Paint mist must be kept off a gear rack that runs along a robot's floor track, and away from the guide rail behind it, by a roof that lies on the rack in lengths of one 960 mm module. Taking the rack's back edge and top face as datum, the tooth tips are 29 mm out, M5 threads lie 11 out and 480 apart, a carriage shoe passes 11 above, the lip of the track's top cover hangs 39 above, and the guard round the driving pinion comes in to 61; below the roof it comes in to 31, and there its top and the pinion's teeth run 2 below the top face. The roof is wiped with solvent, carries no load, and 800 are needed a year.

Everything here follows from small gaps to moving parts. The roof reaches 59 mm from the rack's back edge, 2 mm short of the pinion guard. That puts the tooth tips 30 mm deep under it. At the back, a 9 mm upstand rises to 2 mm below the passing shoe. It closes most of the way to the rail only under the shoe; elsewhere the shoe's slot, 30 mm high from the upstand to the top cover's lip, stays open, and the rail relies on the scrapers of its guide blocks. This is a labyrinth and not a seal, so some mist can still creep in.

Stainless 304 stands the solvent without paint that would wipe off. At 1.5 mm it is stiff enough for a roof that carries no load, and one fold makes the whole shape, so laser and press brake suffice. It is brushed afterwards.

Each length is 959 mm, which leaves 1 mm between neighbours. Two 5.5 mm holes take M5 button screws, whose heads stay under the shoe.

CAD program (build123d, mm):

```python
"""Rack cover."""

import math
from typing import NamedTuple
from build123d import *

CLEARANCE = {3: 3.4, 4: 4.5, 5: 5.5, 6: 6.6, 8: 9, 10: 11, 12: 13.5, 16: 18}
COUNTERBORE = {3: 6.5, 4: 8, 5: 10, 6: 11, 8: 15, 10: 18, 12: 20, 16: 32}
DRILL_POINT = 140
WAYS = {"+X": (1, 0, 0), "-X": (-1, 0, 0), "+Y": (0, 1, 0), "-Y": (0, -1, 0), "+Z": (0, 0, 1), "-Z": (0, 0, -1)}


def on(way, level, points=((0, 0),)):
    """Places on the face that looks that way, z out of the metal; points are given on the two other axes."""
    k = "XYZ".index(way[1])
    return [Plane((*p[:k], level, *p[k:]), (0, 1, 0) if k == 0 else (1, 0, 0), WAYS[way]).location for p in points]


class Holes(NamedTuple):
    places: list
    d: float
    depth: float  # of the full diameter
    drill: float
    drilled: float  # depth of the drill
    kind: str = "plain"
    pitch: float = 0
    sink: tuple = (0, 0)  # counterbore: diameter, depth
    through: bool = True
    point: float = DRILL_POINT

    @property
    def seats(self):
        return [p * Pos(0, 0, -self.sink[1]) for p in self.places]


def clear(places, m, depth, sunk=0):
    return Holes(places, CLEARANCE[m], depth, CLEARANCE[m], depth, sink=(COUNTERBORE[m], sunk))


MODULE = 960
RACK_HOLE_X = 185
COVER_PITCH = 480


def spaced(pitch, length=MODULE, middle=0):
    return [middle + (k + 0.5) * pitch - length / 2 for k in range(length // pitch)]


COVER_LENGTH = MODULE - 1
RACK_BACK = 26
RACK_X = -200
RACK_COVER = dict(t=1.5, foot=59, leg=9, width=COVER_LENGTH)
RACK_COVER_HOLES = [(-RACK_HOLE_X - RACK_X - RACK_BACK, y) for y in spaced(COVER_PITCH)]


def broken(profile):
    """A profile's corners, with the chamfers that a third number above 0 asks for."""
    points = []
    for before, (r, z, *size), after in zip(profile[-1:] + profile[:-1], profile, profile[1:] + profile[:1]):
        if size and size[0] > 0:
            points += [(r + (p[0] - r) * size[0] / math.dist(p[:2], (r, z)), z + (p[1] - z) * size[0] / math.dist(p[:2], (r, z))) for p in (before, after)]
        else:
            points.append((r, z))
    return points


def outline(profile, plane=Plane.XY):
    """A sketch through corners (u, v); a third number is a chamfer there or, below 0, a radius."""
    with BuildSketch(plane, mode=Mode.PRIVATE) as sketch:
        with BuildLine():
            Polyline(*broken(profile), close=True)
        make_face()
        for u, v, *size in profile:
            if size and size[0] < 0:
                fillet(sketch.vertices().sort_by_distance((u, v, 0))[0], -size[0])
    return sketch.sketch


def turned(profile, plane=Plane.XY, mode=Mode.ADD):
    """Revolves a profile (r, z) about the plane's z."""
    revolve(outline(profile, Plane(plane.origin, plane.x_dir, -plane.y_dir)), Axis(plane.origin, plane.z_dir), mode=mode)


def drill(*patterns):
    cutters = []
    for h in patterns:
        point = 0 if h.through else h.drill / 2 / math.tan(math.radians(h.point / 2))
        mouth = [(h.sink[0] / 2, 0), (h.sink[0] / 2, -h.sink[1]), (h.d / 2, -h.sink[1])] if h.sink[1] else [(h.d / 2, 0)]
        core = [(h.drill / 2, -h.depth), (h.drill / 2, -h.drilled)] if h.drilled > h.depth else []
        with BuildPart(mode=Mode.PRIVATE) as cutter:
            turned([(0, 0), *mouth, (h.d / 2, -h.depth), *core, (0, -h.drilled - point)])
        cutters += [place * cutter.part.solid() for place in h.places]
    add(cutters, mode=Mode.SUBTRACT)


def angle(t, foot, leg, width, upstand=0):
    """A bent angle: the foot lies on z = 0 toward -x, the leg's outside on x = 0; an upstand at the foot's end makes it a Z."""
    toe = [(-foot, t, -2 * t), (-foot, -upstand), (t - foot, -upstand), (t - foot, 0, -t)] if upstand else [(-foot, t), (-foot, 0)]
    extrude(outline([(0, 0, -2 * t), (0, leg), (-t, leg), (-t, t, -t), *toe], Plane.XZ), width / 2, both=True)


with BuildPart() as part:
    angle(**RACK_COVER)
    drill(clear(on("-Z", 0, RACK_COVER_HOLES), 5, RACK_COVER["t"]))

result = part.part
```
